Design the upper half of a camera drone's body, 50,000 a year, for dry outdoor use. Datum: ground z = 0, middle plane x = 0, nose toward −y.

- Lower half: 43 wide, y −100.3 to 78.7, with shoulders round the arm pins that reach x ±39 from y −76 to −16 and x ±38.8 from y 30 to 70. Seam: z 51.8 ahead of y −8, z 23.5 behind y −4.
- Six 2 mm thread-forming screws from below: (±27.3, −65.8), (±13.5, 33), (±27.3, 60). The middle pair clamps a circuit board, top z 22.7.
- Battery, from above: 34.4 wide, y −53.9 to 38.3, underside z 32.9. Its lid fills the roof from y −59 to 44; its sides end at z 63, behind y −2 at 42.5. Two hooks 10 wide pull up at x ±19.3, y 15.8, z 40.9. A plug 20 x 6.6 rises at (0, 33).
- Arm pins, 2.96 across, end at (±31, −47.2, 62.6) and (±31, 46.6, 28.5), each pushing 21 N sideways.
- Front arms: their knuckles, 16.6 across, turn round the pins and reach up to z 57.5; their leads enter through the side walls beside them. Open, the arms point 29.5° ahead of square; they fold back by 120°, which puts their motors, 23.2 across, beside the tail at (±35.8, 61.4).
- Satellite receiver: two 1.7 mm thread-forming screws from below at (±12.5, 59), board top z 65; must see the sky.

Battery, pins and screws all come in along z, so the whole shell can draw that way from one mould. I choose injection-moulded ABS, painted: it lets the satellite signal through and suits 50,000 a year.

The skin is 1.3 mm thick. If the rooms in all four shoulders began at x ±22.8, the walls between body and shoulders would be 2.5 to 3 mm thick, about twice the skin; they would sink and cool slowly. So these walls are cored from below, on the shoulders' side, to 1.3 to 1.5 mm. At the rear the whole room begins at x ±21.6. At the front, pockets with bevelled tops reach in to x ±21.3. Beside the battery's lid they end below its rim at z 63: the wall above stands outside the lid, is only 1.3 to 1.4 mm thick and would be cut away. The pin sockets' inward ribs run on to the thinner walls. The battery well is moulded in, with 1.2 mm walls, 0.25 mm of room round the pack and 0.8 mm bevels on its side rims to lead it in. Its floor has twelve air slots and an opening of 21 x 7.6 mm for the plug.

Inside corners between walls are rounded by 0.6 mm, but the ledges over the hooks stay flat, so that the hooks bear fully. Each arm pin gets a 2.98 mm socket, which hangs from the shoulder's roof and is tied in by ribs against the 21 N. The receiver's two screw bosses are 3.8 mm across with 1.35 mm pilot holes. The six for the 2 mm screws are 4.4 mm across with 1.6 mm pilot holes. The four outer ones reach 0.8 mm past the seam and locate the lower half.

The model, in CadQuery:

```python
"""Upper shell."""

import math
import cadquery as cq

DRAFT = math.tan(math.radians(0.6))
SHUT_OFF = math.tan(math.radians(3))  # edges along which the mould's halves shut on each other lean this much
WALL = 1.3  # fuselage shells
THIN = 1.2  # walls and floor of the battery well
COVE = 0.6  # radius of the inside corners between walls
GAP = 0.1  # above the collar of the arm's pin
HULL_W = 21.5
HULL_ROWS = [(0, 0, -100.3, 78.7, 74.8, 14, 11), (16.4, 14.4, -96.5, 78.7, 72.4, 11.5, 9), (HULL_W, HULL_W, -84.7, 72.5, 68.6, 5, 5)]
HULL_MITRES = [(0, 1, 1, 1), (0.6, 0.9, 1, 0.9), (1, 0.2, 0.45, 0.5)]  # how far each row moves for 1 mm of wall
SEAM_FRONT, SEAM_REAR = 51.8, 23.5
SEAM = [(-120, SEAM_FRONT), (-8.3, SEAM_FRONT, 4.5), (-4, SEAM_REAR, 4.5), (100, SEAM_REAR)]
RECESS_X, RECESS_RIM, RECESS_FLOOR = 18.3, (53, 33.8), (57.5, 35.5)  # room at the tail for the folded front motors
HINGE_X = 31
SLOT_H = 11.4
SLOT_X = 21.7
SLOT_LIP = 2.5
CHEEK_X = 22.8  # the front shoulders' rooms begin here, a wall's thickness outside the battery's lid
REAR_CHEEK_X = 21.6  # no lid stands beside the rear ones
WALL_CORES = [([(21.3, -74.1, COVE), (26, -71.4), (26, -56.1), (21.3, -56.1, COVE)], 66),
              ([(21.3, -54.8, COVE), (26, -54.8), (26, -24.8), (21.3, -19.8, COVE)], 62.3)]  # plan and top: ahead of the lid, and under its rim
STOP_BEVEL = 30  # the outer edge of the open arm's stop is broken at this angle, the more toward the seam
KNUCKLE_H = 11
KNUCKLE_LIFT = 0.3
LEAD_WINDOW = (9, 11.5)  # in the side wall, from the hinge toward the craft's middle and toward its end
PIN_D, PIN_Z, SOCKET_D = 2.96, (-4.9, 16.1), 2.98  # a push fit in both cheeks
COLLAR_D, COLLAR_T = 5, 0.9
FRONT = dict(y=-47.2, slot=46.2, seam=SEAM_FRONT, angle=-29.5, away=-1,
             plan=[(20.6, -76.9), (39, -66, 3), (39, -42.6, 3), (29, -31, 2.5), (29, -24.4, 2.5), (20.6, -15.3)],
             top=68.6, fall=0.3, top_bevel=2, screw=(27.3, -65.8), slot_end=(22.5, -17.2), stop_end=13.2,
             side=2.8, beam_bottom=-3.9)
REAR = dict(y=46.6, slot=12.1, seam=SEAM_REAR, angle=32, away=1,
            plan=[(20.6, 29.8), (35.5, 37.7), (35.5, 43.2, 2), (38.8, 48.5), (38.8, 61.6, 4), (20.6, 70.8)],
            top=33, fall=0, top_bevel=2.3, screw=(27.3, 60), slot_end=(21.8, 30.2), stop_end=11.3,
            side=0, beam_bottom=-3.4)
BEAM_W = 11
PACK_SEAM = [(-59.2, 77), (-58.9, 72.4), (-54.8, 68.6), (-54.5, 63), (-5.1, 63, 3.5), (-2.3, 42.5, 3.5),
             (38.6, 42.5, 3), (40, 68.6), (43.5, 72.4), (43.8, 77)]  # its upright stretches lean 3 degrees or more
TUB_W = 17.2
TUB_Y = (-53.9, 38.3)
TUB_Z = (32.9, 69.5)
WELL_GAP = 0.25
WELL_BEVEL = 0.8
WELL_VENT, WELL_VENTS = (3, 12, 1.4), [(7 * i, -32 + 17 * k) for i in (-1, 0, 1) for k in range(4)]
CATCH_Y = 15.8
LEDGE_X = 19.3
HOOK_W = 10
PLUG_Y = 33
PLUG_SIZE = (20, 6.6)
FLIGHT_Z = 21.5
FLIGHT_T = 1.2
DRIVER_W = 17.5
GPS_Z = 64
GPS_SCREWS = [(12.5, 59), (-12.5, 59)]
WAIST_SCREW = (13.5, PLUG_Y)  # the shells clamp the flight board here, on both sides of the battery plug
NOSE_TAB_Y = -79  # at the nose two tabs of the upper shell reach into the lower one
BOSS_D, PILOT_D, SMALL_BOSS_D, SMALL_PILOT_D = 4.4, 1.6, 3.8, 1.35  # for thread-forming screws 2.0 and 1.7
SPIGOT = 0.8


def on_xy(z):
    return lambda a, b: cq.Vector(a, b, z(a, b) if callable(z) else z)


def on_yz(x):
    return lambda a, b: cq.Vector(x(a, b) if callable(x) else x, a, b)


def on_xz(y):
    return lambda a, b: cq.Vector(a, y, b)


def belt(circles, place):
    """The outline that runs anticlockwise round circles (a, b, r); a negative r is a hollow."""
    normals = []
    for (a0, b0, r0), (a1, b1, r1) in zip(circles, circles[1:] + circles[:1]):
        normals.append(math.atan2(b1 - b0, a1 - a0) - math.acos((r0 - r1) / math.hypot(a1 - a0, b1 - b0)))
    rim = lambda c, t: place(c[0] + c[2] * math.cos(t), c[1] + c[2] * math.sin(t))
    edges = []
    for k, circle in enumerate(circles):
        start, end = normals[k - 1], normals[k]
        if circle[2]:
            turn = (end - start) % math.tau - (math.tau if circle[2] < 0 else 0)
            edges.append(cq.Edge.makeThreePointArc(rim(circle, start), rim(circle, start + turn / 2), rim(circle, end)))
        edges.append(cq.Edge.makeLine(rim(circle, end), rim(circles[(k + 1) % len(circles)], end)))
    return cq.Wire.assembleEdges(edges)


def outline(corners, place, grow=0):
    """A polygon of corners (a, b) or (a, b, radius), with its sides moved out by grow."""
    if sum(p[0] * q[1] - q[0] * p[1] for p, q in zip(corners, corners[1:] + corners[:1])) < 0:
        corners = corners[::-1]
    circles = []
    for k, corner in enumerate(corners):
        here = cq.Vector(*corner[:2])
        come = (here - cq.Vector(*corners[k - 1][:2])).normalized()
        go = (cq.Vector(*corners[(k + 1) % len(corners)][:2]) - here).normalized()
        mitre = cq.Vector(come.y + go.y, -come.x - go.x) * (1 / (1 + come.dot(go)))
        way = math.copysign(1, come.cross(go).z)
        radius = way * max(corner[2] + way * grow, 0.2) if len(corner) > 2 else 0
        centre = here + mitre * (grow - radius)
        circles.append((centre.x, centre.y, radius))
    return belt(circles, place)


def stack(corners, *levels, on=on_xy):
    """A solid through the same outline at levels: a height, or (height, grow)."""
    levels = [level if isinstance(level, tuple) else (level, 0) for level in levels]
    return cq.Solid.makeLoft([outline(corners, on(height), grow) for height, grow in levels], True)


def tapered(corners, root, tip, grow=0):
    """An outline drawn from root to tip, narrowing by the draft."""
    return stack(corners, (root, grow), (tip, grow - DRAFT * abs(tip - root)))


def leaning(corners, leans, parting, *heights):
    """A solid whose sides, each from its corner to the next, draw in from the parting by a slope of their own."""
    points = [cq.Vector(*corner) for corner in corners]
    sides = [(b - a).normalized() for a, b in zip(points, points[1:] + points[:1])]
    way = math.copysign(1, sum(a.cross(b).z for a, b in zip(points, points[1:] + points[:1])))
    slides = [(sides[k] * leans[k - 1] - sides[k - 1] * leans[k]) * (way / sides[k - 1].cross(sides[k]).z) for k in range(len(points))]
    return cq.Solid.makeLoft(
        [cq.Wire.makePolygon([p + slide * abs(z - parting) + cq.Vector(0, 0, z) for p, slide in zip(points, slides)], close=True) for z in heights], True)


def across(side_view, grow=0, half=60):
    return stack(side_view, (-half, grow), (half, grow), on=on_yz)


def rect(a0, a1, b0, b1, *radius):
    return [(a0, b0, *radius), (a1, b0, *radius), (a1, b1, *radius), (a0, b1, *radius)]


def pad(a, b, width, height, *radius):
    return rect(a - width / 2, a + width / 2, b - height / 2, b + height / 2, *radius)


def block(x0, x1, y0, y1, z0, z1):
    return cq.Solid.makeBox(x1 - x0, y1 - y0, z1 - z0, cq.Vector(x0, y0, z0))


def cone(at, start, end, d0, d1=None):
    """An upright cylinder, or a cone from d0 to d1."""
    base, way, height = cq.Vector(*at, start), cq.Vector(0, 0, math.copysign(1, end - start)), abs(end - start)
    return cq.Solid.makeCylinder(d0 / 2, height, base, way) if d1 is None else cq.Solid.makeCone(d0 / 2, d1 / 2, height, base, way)


def post(at, root, tip, d):
    """A drafted boss, d across at its tip."""
    return cone(at, root, tip, d + 2 * DRAFT * abs(tip - root), d)


def core_pin(at, mouth, floor, d):
    """A drafted hole, d across at its mouth."""
    return cone(at, mouth, floor, d, d - 2 * DRAFT * abs(floor - mouth))


def rib(a, b, root, tip, thickness=1):
    """A drafted rib from point a to point b, that thick at its tip."""
    a, b = cq.Vector(*a), cq.Vector(*b)
    side = (b - a).normalized().cross(cq.Vector(0, 0, thickness / 2))
    return tapered([(p.x, p.y) for p in (a + side, b + side, b - side, a - side)], root, tip, DRAFT * abs(tip - root))


def polar(radius, angle, centre=(0, 0)):
    return centre[0] + radius * math.cos(math.radians(angle)), centre[1] + radius * math.sin(math.radians(angle))


def ridges(shape, where):
    """The sharp outside edges of a solid."""
    edges = []
    for edge in shape.Edges():
        faces = edge.ancestors(shape, "Face").Faces()
        if len(faces) != 2:
            continue
        middle = edge.positionAt(0.5)
        if not where(middle):
            continue
        a, b = [face.normalAt(middle) for face in faces]
        # just over one face and behind the other lies air at an outside edge, material at an inside corner
        if math.degrees(a.getAngle(b)) > 48 and not shape.isInside(middle + (a - b) * 0.01):
            edges.append(edge)
    return edges


def coved(room, where, radius=COVE):
    """A room with its edges rounded, so that the walls round it meet in a radius."""
    return room.fillet(radius, ridges(room, where))


def both(*solids):
    return [s for solid in solids for s in (solid, solid.mirror("YZ"))]


def group(*solids):
    return cq.Workplane().newObject(list(solids))


def merged(body):
    """The body with its split faces made one, or as it is where their edges can't be joined."""
    try:
        return body.clean()
    except Exception:
        return body


def hull(inset=0):
    """The faceted fuselage, drafted upward."""
    wires = []
    for side, k in ((-1, 2), (-1, 1), (0, 0), (1, 1), (1, 2)):
        x0, x1, nose, tail, top, r0, r1 = HULL_ROWS[k]
        dx, d_nose, d_tail, dz = (inset * m for m in HULL_MITRES[k])
        front = lambda z: (nose + d_nose + DRAFT * (z - SEAM_FRONT), z)
        back = lambda z: (tail - d_tail - DRAFT * (z - SEAM_REAR), z)
        width = lambda y, z: side * (x0 + (x1 - x0) * (y - nose) / (tail - nose) - dx - DRAFT * (z - (SEAM_FRONT + SEAM_REAR) / 2))
        corners = [front(20), back(20), (*back(top - dz), r1 - dz), (*front(top - dz), r0 - dz)]
        wires.append(outline(corners, on_yz(width)))
    return cq.Solid.makeLoft(wires, True)


def below_seam():
    return across(SEAM + [(SEAM[-1][0], -40), (SEAM[0][0], -40)])


def tail_recess(inset=0):
    wires = []
    for x, (y, z) in ((HULL_W + 8, [a + (a - b) * 2.5 for a, b in zip(RECESS_RIM, RECESS_FLOOR)]), (RECESS_X, RECESS_FLOOR)):
        wires.append(outline(rect(y - inset / 2, 90, z - inset, 90), on_yz(lambda a, b: x - inset - 1.5 * DRAFT * (b - RECESS_FLOOR[1]))))
    return cq.Solid.makeLoft(wires, True)


def tub(grow, top):
    """The battery's tub; grown, the well that takes it."""
    bottom = TUB_Z[0] - (grow - WELL_GAP)
    return stack(rect(-TUB_W, TUB_W, *TUB_Y, 2), *[(z, grow + DRAFT * (z - TUB_Z[1])) for z in (top, bottom)])


def well_bevels():
    """The lead-ins on the well's two rims, and on the ledges for the hooks."""
    bevel = lambda x, z, size: [(-x - size - 0.1, z + 0.1), (0.2 - x, z - size - 0.2), (x - 0.2, z - size - 0.2), (x + size + 0.1, z + 0.1)]
    rims = [(PACK_SEAM[3][1], TUB_Y[0] + 2, PACK_SEAM[4][0] - 3), (PACK_SEAM[5][1], PACK_SEAM[5][0] + 3.5, PACK_SEAM[6][0] - 3)]
    return [*[stack(bevel(TUB_W + WELL_GAP + DRAFT * (z - TUB_Z[1]), z, WELL_BEVEL), *ends, on=on_xz) for z, *ends in rims],
            stack(bevel(LEDGE_X, PACK_SEAM[5][1], WELL_BEVEL / 2), CATCH_Y - HOOK_W / 2 - 0.3, CATCH_Y + HOOK_W / 2 + 0.3, on=on_xz)]


def on_arm(end, u, v):
    """The point of the left side that lies u along the open arm and v toward its outer face."""
    return polar(v, end["angle"] + 90 * end["away"], polar(u, end["angle"], (HINGE_X, end["y"])))


def cheek(end, inset=0):
    """The upper half of a left shoulder; inset, the room in it."""
    plan = [(14, end["plan"][0][1] - 3.8)] + end["plan"][1:-1] + [(14, end["plan"][-1][1] + (3.3 if end is REAR else 7.1))]
    bevel = end["top_bevel"]
    face = lambda down: lambda x, y: end["top"] - end["fall"] * (x - 22) - down
    lean = 1.2 * DRAFT * abs(face(bevel)(22, 0) - end["seam"])
    inner = end["plan"][0][0] if not inset else (CHEEK_X if end is FRONT else REAR_CHEEK_X) - WALL + inset
    shoulder = stack(plan, (end["seam"] - bool(inset), -inset), (face(bevel + inset / 2), -inset - lean),
                     (face(inset), -inset / 2 - lean - bevel * 0.7 - inset * 0.3))
    return (
        cq.Workplane(obj=shoulder)
        .intersect(tapered(rect(inner, 60, -90, 90), end["seam"] - 1.5, end["seam"] + 25))
        .val()
    )


def hinge_slot(end):
    """The opening between the cheeks, with the face that stops the open arm, and the way in for its leads."""
    face = end["side"] + BEAM_W / 2 + DRAFT * (end["seam"] - end["slot"] + end["beam_bottom"]) - 0.02  # the drafted faces meet at the knuckle's lower edge
    stop, (x, y) = [on_arm(end, u, face) for u in (0, end["stop_end"])], end["slot_end"]
    out, lip = polar(14, end["angle"] + end["away"] * STOP_BEVEL, stop[1]), y + end["away"] * SLOT_LIP
    corners = [(x, lip), (SLOT_X, lip), (SLOT_X, stop[0][1]), *stop, out, (out[0], y), (x, y)]
    window = rect(TUB_W + 2, CHEEK_X + 1.5, end["y"] - end["away"] * LEAD_WINDOW[0], end["y"] + end["away"] * LEAD_WINDOW[1])
    heights = sorted({end["slot"], round(end["seam"], 3), round(end["slot"] + SLOT_H, 3)})
    return [leaning(corners, [DRAFT] * 4 + [SHUT_OFF] * 4, end["seam"], *heights), leaning(window, [DRAFT] * 4, end["seam"], *heights)]


def cheek_ribs(end):
    """Pin socket, ribs and the wall behind the arm's stop."""
    at, face = (HINGE_X, end["y"]), end["side"] + BEAM_W / 2 + WALL / 2 + 0.2
    root, rim = end["top"], end["slot"] + SLOT_H
    return (
        cq.Workplane(obj=post(at, root, rim, PIN_D + 2.6))
        .union(group(*[rib(at, polar(length, angle, at), root, rim) for angle, length in ((0, 9), (90, 13), (180, 11), (270, 13))]))
        .union(rib(on_arm(end, 7.5, face), on_arm(end, 17, face), root, end["seam"], WALL))
        .intersect(cheek(end, WALL / 2), clean=False)
        .cut(hinge_slot(end)[0], clean=False)
        .invoke(merged)
        .val()
    )


def socket(at, mouth, floor, d):
    """A blind hole with its lead-in."""
    return cone(at, mouth, floor, d).fuse(cone(at, mouth, mouth + 0.3, d + 0.6, d))


def upper_hinge_seat(end):
    """Room for the pin's collar, and its socket, cored on up to the skin."""
    at, knuckle = (HINGE_X, end["y"]), end["slot"] + KNUCKLE_LIFT
    mouth, floor = knuckle + KNUCKLE_H + COLLAR_T + GAP, knuckle + PIN_Z[1] + 0.3
    return [cone(at, mouth - 2, mouth, COLLAR_D + 1), socket(at, mouth, floor, SOCKET_D),
            core_pin(at, floor, end["top"] - end["fall"] * (HINGE_X - 20) - WALL - 0.2, PIN_D - 0.6)]


def wall_cores():
    """Pockets from below that thin the wall between the body and the front left shoulder; their tops are bevelled."""
    root = SEAM_FRONT - 1
    return [stack(plan, root, (top - 0.8, DRAFT * (root - top)), (top, DRAFT * (root - top) - 1.6)) for plan, top in WALL_CORES]


def hook_notch():
    ledge = PACK_SEAM[5][1] - WALL
    return stack(rect(TUB_W - 1, LEDGE_X, CATCH_Y - HOOK_W / 2 - 0.6, CATCH_Y + HOOK_W / 2 + 0.6), *[(z, SHUT_OFF * (z - ledge)) for z in (44, 37.2)])


def cheek_rooms():
    return both(*[coved(cheek(end, WALL), lambda p: p.z > end["seam"]) for end in (FRONT, REAR)])


def upper_room():
    front, rear, ledge = PACK_SEAM[0][0], PACK_SEAM[-1][0], PACK_SEAM[5][1]
    under_rim = lambda p: front + 2 < p.y < rear - 2 and ledge - 2 < p.z < HULL_ROWS[2][4] - 1.6
    room = cq.Workplane(obj=hull(WALL)).cut(group(*both(tail_recess(WALL)), across(PACK_SEAM, WALL), tub(WELL_GAP + WALL - 0.1, 68)))
    hook_boxes = both(block(LEDGE_X - 0.3, HULL_W, CATCH_Y - HOOK_W / 2 - 0.4, CATCH_Y + HOOK_W / 2 + 0.4, ledge - 4, ledge))
    over_hooks = [room.intersect(box).val() for box in hook_boxes]
    for where in (lambda p: under_rim(p) and abs(p.x) > HULL_W - 2, under_rim,  # along the side walls, then round the well
                  lambda p: abs(p.y - front) < 2, lambda p: p.y > RECESS_RIM[0] - 1 and p.z > SEAM_REAR):  # under the nose's roof, and at the tail's recesses
        room = room.newObject(ridges(room.val(), where)).fillet(COVE).clean()
    room = room.union(group(*over_hooks))  # the hooks bear on a flat ledge
    return room.union(group(*cheek_rooms())).val()


def shell_screws():
    """Where the two shells are screwed together on the left side: place, tip of the upper boss, roof."""
    return [(FRONT["screw"], SEAM_FRONT - SPIGOT, 65.7), (WAIST_SCREW, FLIGHT_Z + FLIGHT_T, TUB_Z[0] - WALL),
            (REAR["screw"], SEAM_REAR - SPIGOT, REAR["top"] - WALL)]


def make_upper_shell():
    groove = stack([(15, 67.4), (21.1, 67.4), (22.2, 68.9), (15, 70)], -90, 0, on=on_xz)
    beside_pack = stack([(15, 63), (21.5, 63), (21.8, 70), (15, 70)], PACK_SEAM[2][0], 0, on=on_xz)
    shell = (
        cq.Workplane(obj=hull())
        .cut(group(below_seam(), *both(tail_recess())))
        .union(tub(WELL_GAP + THIN, 62))
        .cut(group(across(PACK_SEAM), coved(tub(WELL_GAP, 72), lambda p: p.z < TUB_Z[0] + 1)))
        .union(group(*both(cheek(FRONT).cut(groove, beside_pack), cheek(REAR))))
        .cut(group(upper_room(), *both(*hinge_slot(FRONT), hook_notch())), clean=False)
        .invoke(merged)
        .cut(group(*well_bevels(), *both(*wall_cores())), clean=False)
        .invoke(merged)
    )

    bosses = [post(at, roof + 0.5, tip, BOSS_D) for at, tip, roof in shell_screws()]
    bosses[0] = bosses[0].intersect(cheek(FRONT, WALL / 2).fuse(block(20, 35, -75, -55, 50, 53)))
    foot = rib((20.7, FRONT["y"]), (24, FRONT["y"]), 62.2, FRONT["slot"] + SLOT_H)  # takes the front socket's inward rib on to the thinned wall, under the lid's rim
    edge = (DRIVER_W + 1.2, NOSE_TAB_Y)
    tab = [rib(edge, (HULL_W, NOSE_TAB_Y), 73, SEAM_FRONT).intersect(hull(WALL / 2)),
           rib(edge, (HULL_W - WALL, NOSE_TAB_Y), SEAM_FRONT, SEAM_FRONT - 1.5, 0.97)]
    gps_bosses = [post(at, 72, GPS_Z + 1, SMALL_BOSS_D) for at in GPS_SCREWS]
    shell = shell.union(group(*both(cheek_ribs(FRONT), cheek_ribs(REAR), foot, *bosses, *tab), *gps_bosses), clean=False).invoke(merged)

    pilots = [core_pin(at, tip, min(roof, tip + 12.8), PILOT_D) for at, tip, roof in shell_screws()]
    gps_pilots = [core_pin(at, GPS_Z + 1, 71, SMALL_PILOT_D) for at in GPS_SCREWS]
    openings = [*[pad(*at, *WELL_VENT) for at in WELL_VENTS], pad(0, PLUG_Y, PLUG_SIZE[0] + 1, PLUG_SIZE[1] + 1, 1)]
    return (
        shell
        .cut(group(*both(*upper_hinge_seat(FRONT), *upper_hinge_seat(REAR), *pilots), *gps_pilots,
                   *[stack(hole, TUB_Z[0] - 3, TUB_Z[0] + 1) for hole in openings]), clean=False)
        .invoke(merged)
    )


result = make_upper_shell()
```
